- Holds a magnet behind the edge of an opening in a sweeper's cover, and gives the door or hatch a seat to close against.
- Datum: the panel's edge, on the inner face of the 5 mm polyethylene wall. The wall begins 1.5 to 2 mm outside this edge. At two of the six places the edge leans by 10° along the part. There the wall's inner face is flat for only 12 mm from the opening, and then curves away from the part.
- The panel's back lies on the datum face when shut.
- Magnet: bought, 10 mm across and 4.5 mm high, with an M3 stud 7 mm long and a thin lock nut. Its centre is 11 mm inside the panel's edge.
- The panel carries a steel disc, 14 × 1.5 mm, which must not hold the panel off its seat.
- Load: 25 N at each opening, and slamming.
- No fastener may show outside.
- 1,200 a year.

Few glues hold on polyethylene, and screws would show outside. So the block is HDPE too and is welded to the back of the wall. It measures 36 × 60 × 9 mm and reaches from 14 mm outside the panel's edge to 22 mm inside it: about 12 mm lies on the wall for the weld, and 22 mm stands in the opening as the seat.

In the seat is a pocket 18 mm wide and 6 mm deep. The depth is the magnet's 4.5 mm plus the disc's 1.5 mm, so the panel lies flat on the block while disc and magnet touch. The width leaves 2 mm all round the disc, for a panel that is hung slightly off.

A 3.4 mm hole passes the stud through the remaining 3 mm floor. That leaves 4 mm of thread for the nut. The block is milled from plate in two set-ups.

The 14 mm come from the two places where the edge leans. An upright block that reached 22 mm outside the edge would have only 12 mm on the flat there, and its outer long side would stand up to 8 mm clear, where no sound weld can be laid. The other four places have room for 20 mm on the wall, but one block serves all six. Where the edge leans, the block is turned by 10° about the magnet, so that its long side runs parallel to the edge and ends on the flat; upright, one end of that side would still run 5 mm past it. The turn is asked of the cover's designer, who places the blocks; it leaves the panel's disc where it is. The weld runs along the outer long side and both ends. The pull of 25 N acts 13 mm from the wall's edge and loads the long weld with 25 × 13 / 12 = 27 N, or 0.15 MPa on 60 × 3 mm, which is little for HDPE. Slamming pries the block off the wall on this shorter foot, and has still to be tried on a welded sample.

CAD program (OpenSCAD, mm):

```openscad
// Catch block. Welded behind a jamb by its narrower part; the rest stands in the opening, with a magnet sunk in it.

$fn = 96;

CLEAR_3 = 3.4;
CATCH = [36, 60, 9];
CATCH_FOOT = 14;  // outside the panel's edge, where the wall is still flat; the block is turned to lie along a leaning edge
CATCH_MAGNET_X = 11;
CATCH_POCKET = 18;
MAGNET = [10, 4.5];
STRIKER = [14, 1.5];

eps = 0.01;

module window(middle, size, r) {
    translate(middle)
        offset(r = r)
            offset(delta = -r)
                square(size, center = true);
}

difference() {
    linear_extrude(CATCH[2])
        window([CATCH[0] / 2 - CATCH_FOOT, 0], [CATCH[0], CATCH[1]], 3);

    translate([CATCH_MAGNET_X, 0, -eps]) {
        cylinder(d = CATCH_POCKET, h = MAGNET[1] + STRIKER[1] + eps);
        cylinder(d = CLEAR_3, h = CATCH[2] + 2 * eps);
    }
}
```
